Please design the large wheel of a winch's second reduction, 4 to 1. It turns about a fixed post, 6.8 mm across; the post's top is z = 0 and it reaches far below. The driving pinion is hardened steel, module 0.3, 12 teeth, 20°, shift +0.4, on an axis 9.0 mm away, from z -2.75 to -0.45. On that same axis a 14.2 mm wheel has its top at z -2.75, a 6.4 mm pinion starts at z -0.2, and a 14.5 mm wheel starts at z 3.55. The torque leaves through a steel pinion above: its spigot, 3.03 mm across, reaches from z 0.05 up to a shoulder at z 1.95, and it also runs on the shaft pin. Stall torque is 0.112 N m, a third of that at work, in grease. 15,000 a year.

The driving pinion lies below the top of the post, so the teeth must hang down around it. That makes the wheel a cup: 7.4 mm inside, 0.3 mm clear of the post all round, and 2.45 mm deep.

4:1 gives 48 teeth, with a shift of -0.4 to keep the 9.0 mm centres. The rim is 1.8 mm wide, between the wheel below and the pinion that starts at z -0.2.

At stall a tooth carries 0.112 N m / 7.2 mm = 15.6 N, about 670 MPa on the flank, and about 385 MPa at work. Brass suits the working load and saves hardening and grinding. Repeated stalls are its weak point and need a test.

The cup's wall is 0.9 mm. A 5.6 mm hub stands on it, with a 3.0 mm reamed bore that grips the spigot with 0.03 mm of interference, over about 1.6 mm between the chamfers. The blank is turned from bar in two chuckings, then hobbed.

CAD program (FreeCAD, mm):

```python
"""Second wheel. Origin: on the axis, in the rim's lower face, 2.4 mm below the top of the post."""

import FreeCAD as App
import Part
from FreeCAD import Vector
from math import acos, cos, degrees, radians, sin, tan

SHIFT = 0.4
WHEEL_PLAY = 0.06
WHEEL_2 = {"module": 0.3, "teeth": 48, "shift": -SHIFT, "backlash": WHEEL_PLAY, "angle": 20}


def tip_d(gear):
    return gear["module"] * (gear["teeth"] + 2 + 2 * gear["shift"])


def root_d(gear):
    return gear["module"] * (gear["teeth"] - 2.5 + 2 * gear["shift"])


GEAR_EDGE = 0.15
WHEEL_2_H = 1.8
SPIGOT_2_D = 3
SPIGOT_2_H = 1.9
CUP_D, CUP_DEPTH, CUP_WALL, CUP_HUB_D = 7.4, 2.45, 0.9, 5.6  # the wheel is cupped over the post


def teeth(gear, z=0, grow=0):
    """Involute outline at height z, with a tooth on +x; grow widens it all round for a socket."""
    pitch_r, angle = gear["module"] * gear["teeth"] / 2, radians(gear["angle"])
    base_r, root_r, tip_r = pitch_r * cos(angle), root_d(gear) / 2 + grow, tip_d(gear) / 2 + grow
    thickness = gear["module"] * (radians(90) + 2 * gear["shift"] * tan(angle)) - gear["backlash"] + 2 * grow

    def half_angle(r):
        roll = acos(min(base_r / r, 1))
        return degrees(thickness / (2 * pitch_r) + tan(angle) - angle - tan(roll) + roll)

    def point(r, turn):
        return Vector(r * cos(radians(turn)), r * sin(radians(turn)), z)

    def spline(points):
        curve = Part.BSplineCurve()
        curve.interpolate(points)
        return curve.toShape()

    flank = [root_r + (tip_r - root_r) * k / 5 for k in range(6)]
    step = 360 / gear["teeth"]
    rising = [point(r, -half_angle(r)) for r in flank]
    falling = [point(r, half_angle(r)) for r in reversed(flank)]
    tooth = [
        spline(rising),
        Part.Arc(rising[-1], point(tip_r, 0), falling[0]).toShape(),
        spline(falling),
        Part.Arc(falling[-1], point(root_r, step / 2), point(root_r, step - half_angle(root_r))).toShape(),
    ]
    edges = [edge.rotated(Vector(0, 0, 0), Vector(0, 0, 1), k * step) for k in range(gear["teeth"]) for edge in tooth]
    return Part.Face(Part.Wire(edges))


hub_top = CUP_DEPTH + SPIGOT_2_H
cup = teeth(WHEEL_2).extrude(Vector(0, 0, WHEEL_2_H))
cup = cup.fuse(Part.makeCylinder(CUP_D / 2 + CUP_WALL, CUP_DEPTH + CUP_WALL))
cup = cup.fuse(Part.makeCylinder(CUP_HUB_D / 2, hub_top))
cup = cup.cut(Part.makeCylinder(CUP_D / 2, CUP_DEPTH))
cup = cup.cut(Part.makeCylinder(SPIGOT_2_D / 2, hub_top))
cup = cup.cut(
    Part.makeCone(SPIGOT_2_D / 2, SPIGOT_2_D / 2 + GEAR_EDGE, GEAR_EDGE, Vector(0, 0, hub_top - GEAR_EDGE))
)

result = cup.removeSplitter()
Part.show(result)
```
